- Fixed tube round the axial impeller of a pool cleaner's pump.
- Datum: the impeller's axis and the plane of four bosses, at ±31 by ±31, for 3.5 screws. Up is positive.
- Impeller: 70 across; its blades pass between 9.5 and 15.5. It needs about 1 mm round the tips.
- Water, 14.5 m³/h, comes in sideways from below the boss plane, between fixed vanes that stand at radius 34 to 42 and end at −0.3.
- A guard's flat underside lies at 28. A foam ring, 72 × 82 and 5 thick, goes between it and this part and should be squeezed by about a third, since the guard's height varies.
- No water may run back round the outside. Submerged, chlorinated or salt.
- 20,000 a year.

The foam ring sets the height: squeezed from 5 to 3.4 it asks for a top edge at 24.6. The tube's rim there is about 2.6 wide and carries only the inner half of the ring's 5; the outer half hangs free. The inner half, squeezed all round, is what closes the way back round the outside, so the ring must be stuck on centred.

The bore is 72, which leaves 1.0 to 1.1 at the blade tips. It tapers slightly toward the top for draft, by too little to matter over the 6 mm the blades sweep. Water turns upward sharply at the foot, so the edge opens into a small bell mouth, 76.4 across, instead of a square corner that would tear the flow off just ahead of the blades.

A flange 2.5 thick and 84 across covers the vanes' tops from radius 38.2 outward and so closes the outer half of the passages between them; the inner half lies open to the mouth, where the water turns up. Four round lugs reach out to the screws. ASA is stiff enough for this short tube and stands pool water. The core forms mouth and bore in one pull, so they share one axis.

The model, in CadQuery:

```python
"""Flow guide."""

import math
import cadquery as cq

WALL = 2.5
DRAFT = 0.7
CLEAR = {2.9: 3.2, 3.5: 3.8, 4.2: 4.5}
DECK_Z = 188
PUMP_POSTS = 31
IMPELLER_D = 70
GUIDE_Z = 160
TIP_GAP = 1
GUIDE_GAP = 3.4


def peg(d, z0, z1, draft=DRAFT):
    """A round boss or core, d across at z0 and narrowing toward z1."""
    height = z1 - z0
    top = d / 2 - height * math.tan(math.radians(draft))
    return cq.Workplane(obj=cq.Solid.makeCone(d / 2, top, height, cq.Vector(0, 0, z0), cq.Vector(0, 0, 1)))


def turned(points):
    return cq.Workplane("XZ").polyline(points).close().revolve(360, (0, 0, 0), (0, 1, 0))


bore, height = IMPELLER_D / 2 + TIP_GAP, DECK_Z - GUIDE_GAP - GUIDE_Z
guide = (
    cq.Workplane("XY")
    .circle(bore + 6)
    .extrude(WALL)
    .rarray(2 * PUMP_POSTS, 2 * PUMP_POSTS, 2, 2)
    .circle(6)
    .extrude(WALL)
    .rarray(2 * PUMP_POSTS, 2 * PUMP_POSTS, 2, 2)
    .circle(CLEAR[3.5] / 2)
    .cutBlind(WALL)
    .union(peg(2 * (bore + WALL) + 0.5, WALL, height))
    .cut(turned([(0, 0), (bore + 2.2, 0), (bore + 0.8, 0.8), (bore + 0.2, 2.5), (bore - 0.1, height), (0, height)]))
)

result = guide
```
